Three leads, of 5, 5 and 6 mm, pass through the middle of a robot joint whose hollow motor shaft spins at up to 3,030 rpm. Design what keeps them off it and also carries the joint's angle to an encoder at the far end. It is fixed to the joint's slow output, in an 18.05 mm hole through a web 1.4 mm thick; the web's outer face is the datum. The shaft's bore is 19 mm from 2.8 to 87.2 mm, followed by a plain bush of 18.06 mm bore to 95.2 mm. The encoder's ring, 18.05 mm in bore and 2.5 mm wide, must end at 98.7 mm. A circuit board begins at 101.3 mm. Output and shaft turn endlessly against each other. Yearly need: 180.

A thin tube that turns with the output does both jobs: it shields the leads and brings the output's angle to the encoder.

The outside is 18 mm, which fits the bush with 0.06 mm of play and leaves 0.5 mm to the spinning shaft. The bore is 14 mm. Three leads of 6 mm would need 12.9 mm, so they pass with room to be threaded, and a 2 mm wall remains.

The web is only 1.4 mm thick, too short to hold a 100 mm tube by its hole alone. A 26 mm flange, 1.5 mm thick, therefore lies on the web's outer face. It adds about 275 mm² of glue area and sets the tube square and to length. The far end is then held on the axis by the bush.

It is turned from aluminium with tailstock support, then drilled through. The bore's edges are chamfered so that they don't cut the leads, and the surface is anodised.

The model, in CadQuery:

```python
"""Large cable tube. The web's outer face, the brief's datum, is at z = -65.8, and z runs from there toward the encoder."""

import cadquery as cq

LIGHT = 1.52
SHEET = 3.04
LEAD_IN = 0.5
RING_T = 2.5
SOLENOID = (12, 12, 13)

floor = -65.8
carrier_top = 14
retainer = LIGHT
star = (42, 33, SHEET)
clip = (22.9, 1.2, 1.3)
outer, bore = 18, 14

retainer_top = carrier_top + retainer
star_z = retainer_top + SOLENOID[2] / 2 - star[2] / 2 + 0.3
clip_z = star_z + star[2] + LIGHT
shaft_top = clip_z + clip[1] + 0.3 + RING_T
tube_top = shaft_top + 1 + RING_T

tube = (
    cq.Workplane("XY", origin=(0, 0, floor - 1.5))
    .circle((outer + 8) / 2)
    .extrude(1.5)
    .faces(">Z")
    .workplane()
    .circle(outer / 2)
    .extrude(tube_top - floor)
    .faces(">Z")
    .workplane()
    .hole(bore)
)
tube = tube.faces(">Z").edges().chamfer(0.3)
tube = tube.faces("<Z").edges(cq.selectors.RadiusNthSelector(0)).chamfer(LEAD_IN)

result = tube
```
